A robot tool changer must not drop its tool through one faulty valve. This block carries two valves on the plate's flat side. In mm: x out from that side, y from plate centre, z up from its tool face.

- Unlock air only with both valves switched; lock air with both at rest.
- Plate: 5 mm lock duct at y 15, unlock duct at y −15, z −51; M6 threads at y −54.5/45.5, z −48.
- 5/2 valves, 20 wide, 24 high, cover roof at z −10: ports 4.5 mm, 10 apart, from −y (exhaust, switched, supply, rest, exhaust); M3 screws at −7/−26 and 7/26 from centre.
- Inlet and silencers G1/8, coil socket M16, all outside the spatter cover.
- Cover: 117 wide inside, centred on y −4.5, open below at z −58, ending at x 67 with M5 screws at y −24.5/15.5, z −44.
- 10 bar; 300 a year.

Unlocking air has to pass both valves in turn. The outer valve's switched outlet therefore feeds the inner valve's supply through a link gallery at y −5. The inner valve's rest outlet has no hole under it, only a seal seat, so air that reaches this valve at rest goes no further.

The valves are offset by 10 mm, one port pitch, which lines up the ports to be linked. All three galleries are then straight 5 mm holes drilled from the face against the plate. The plate and an O-ring shut the link's open end, so no plug is needed.

I mill the block from 6061 aluminium, since it is mostly flat faces and drilled holes. It is 116 mm wide and 20 mm high, and forms the floor of the cover with 0.5 mm of play at each side. Inlet, silencers and coil socket screw in from below, so the cover needs no openings for them. The G1/8 threads leave 2.6 mm of wall to the galleries. The two M6 screw heads are sunk 3 mm below the end face, clear of the cover.

CAD program (CadQuery, mm):

```python
"""Manifold. Here x counts from the plate's centre, so the plate's side is at x = 140; y and z are as in the brief."""

import cadquery as cq

G1_8, G1_2 = 9.73, 20.96  # ISO 228 pipe threads
THREADS = {3: (0.5, 2.5), 4: (0.7, 3.3), 5: (0.8, 4.2), 6: (1, 5), 8: (1.25, 6.8), 10: (1.5, 8.5),  # pitch, tap drill
           16: (1.5, 14.5), 20: (1.5, 18.5), 26: (1.5, 24.5), G1_8: (0.907, 8.8), G1_2: (1.814, 19)}
RUN_OUT = 3  # pitches drilled below a thread
PORT_GLAND_H = 1.15  # for 1.5 mm cord
HALF = 140
TAP_H = 14
SHORT_TAP_H = 7
CLEAR = {3: 3.4, 4: 4.5, 5: 5.5, 6: 6.6}
PORT_PITCH, DUCT_D, DUCT_Z = 10, 5, -51
LOCK_Y, LINK_Y, UNLOCK_Y = 1.5 * PORT_PITCH, -0.5 * PORT_PITCH, -1.5 * PORT_PITCH
MODULE_Z = -58
HOOD_Y = -4.5
HOOD_W = 120
HOOD_X = 207
SHEET_T = 1.5
HOOD_SCREWS = [(HOOD_Y + y, -44) for y in (-20, 20)]
MANIFOLD_W, MANIFOLD_TOP, FOOT_SINK, FOOT_SEAT = HOOD_W - 2 * SHEET_T - 1, -38, 11, 9  # it is the cover's floor
FOOT_SCREWS = [(HOOD_Y + y, -48) for y in (-50, 50)]
VALVES = [(174, LOCK_Y - PORT_PITCH), (153, LINK_Y)]
VALVE_PORT = 4.5
VALVE_WAYS = [(0, k * PORT_PITCH) for k in range(-2, 3)]  # exhaust, out when switched, in, out at rest, exhaust
VALVE_HOLES = [(-7, -26), (7, 26)]
VALVE_PORTS, VALVE_SCREWS = ([(x + u, y + v) for x, y in VALVES for u, v in points] for points in (VALVE_WAYS, VALVE_HOLES))
OPEN_PORTS, SUPPLY, EXHAUSTS = VALVE_PORTS[:8], VALVES[0], [VALVE_PORTS[k] for k in (0, 4, 5)]
GALLERIES = {(y, DUCT_Z): VALVES[k][0] + DUCT_D / 2 - HALF for y, k in ((LOCK_Y, 0), (LINK_Y, 0), (UNLOCK_Y, 1))}  # the plate shuts the link
VALVE_GLAND = 8
DUCT_GLAND = 9
INLET_H = 8.5
COIL_SOCKET = (196, -38)
RIGHT = cq.Workplane("YZ", origin=(HALF, 0, 0))


def from_below(points):
    return [(x, -y) for x, y in points]


def tapped(body, plane, points, d, depth):
    pitch, core = THREADS[d]
    return body.copyWorkplane(plane).pushPoints(points).cboreHole(core, d, depth, depth + RUN_OUT * pitch)


top = cq.Workplane("XY", origin=(0, 0, MANIFOLD_TOP))
underside = cq.Workplane(cq.Plane((0, 0, MODULE_Z), (1, 0, 0), (0, 0, -1)))
end = cq.Workplane("YZ", origin=(HOOD_X, 0, 0))

manifold = (
    cq.Workplane("XY", origin=(HALF, HOOD_Y, MODULE_Z))
    .box(HOOD_X - HALF, MANIFOLD_W, MANIFOLD_TOP - MODULE_Z, centered=(False, True, False))
    .edges("|Z").fillet(1)
)
manifold = manifold.copyWorkplane(top).pushPoints(OPEN_PORTS).hole(VALVE_PORT, MANIFOLD_TOP - DUCT_Z)
manifold = manifold.copyWorkplane(top).pushPoints(VALVE_PORTS).hole(VALVE_GLAND, PORT_GLAND_H)
manifold = tapped(manifold, top, VALVE_SCREWS, 3, SHORT_TAP_H)
manifold = manifold.copyWorkplane(top).pushPoints([COIL_SOCKET]).hole(16)  # M16 x 1.5
manifold = tapped(manifold, underside, from_below([SUPPLY, *EXHAUSTS]), G1_8, INLET_H)
for mouth, length in GALLERIES.items():
    manifold = manifold.copyWorkplane(RIGHT).pushPoints([mouth]).circle(DUCT_D / 2).cutBlind(length)
manifold = manifold.copyWorkplane(RIGHT).pushPoints(list(GALLERIES)).circle(DUCT_GLAND / 2).cutBlind(PORT_GLAND_H)
manifold = manifold.copyWorkplane(end).pushPoints(FOOT_SCREWS).cboreHole(CLEAR[6], FOOT_SINK, FOOT_SEAT)
manifold = tapped(manifold, end, HOOD_SCREWS, 5, TAP_H)

result = manifold
```
